- Four of these lock the wearing parts in the front block of a rock hammer.
- The block is 310 mm across. Each pin lies in a reamed 25 mm hole right through it, and a rubber plug fills the last 25 mm at either end.
- Two pins stand 215.2 mm apart and keep the tool's retaining bars, 190 mm long, from wandering out endwise.
- The other two pass through the edge of the tool's guide bushes, 91.5 mm from the tool's axis, and keep them from dropping out. The bushes are 87.5 mm in radius.
- Loads are shocks, some 390 blows a minute.
- Fitters knock the pins out on site with a hammer and drift, from either side.
- 160 a year.

A pin that is knocked out from either side can have no head, groove or thread, so this is a plain round bar. It is 260 mm long and so fills the hole between the two plugs; the rubber keeps it in.

The diameter is ground to 24.9 mm, 0.1 mm under the hole. It slides in by hand and still comes out after months of hammering. At that size the retaining bars have 0.3 mm of end play in all, and the pin bites 8.4 mm into the edge of a bush.

Both ends taper by 1 mm over 3 mm. That leads the pin in, and keeps an end that is mushroomed by the drift from jamming in the hole. I use 42CrMo4, quenched and tempered to 300 to 350 HB: soft steel would bruise under the shocks, and so would this one if it came annealed. One pin serves all four places, so a fitter carries a single spare.

The part in CadQuery (millimetres):

```python
"""Cross pin. Slides in between two rubber plugs, and is drifted out to change the tool or a bush."""

import cadquery as cq

CELL_HALF = 155
STOP_PIN = 25
STOP_PIN_PLAY = 0.1
PIN_PLUG = (26, 25)

CROSS_PIN_L = 2 * (CELL_HALF - PIN_PLUG[1])

r, length = (STOP_PIN - STOP_PIN_PLAY) / 2, CROSS_PIN_L

result = (
    cq.Workplane("XZ")
    .polyline([(0, 0), (r - 1, 0), (r, 3), (r, length - 3), (r - 1, length), (0, length)])
    .close()
    .revolve(360, (0, 0), (0, 1))
)
```
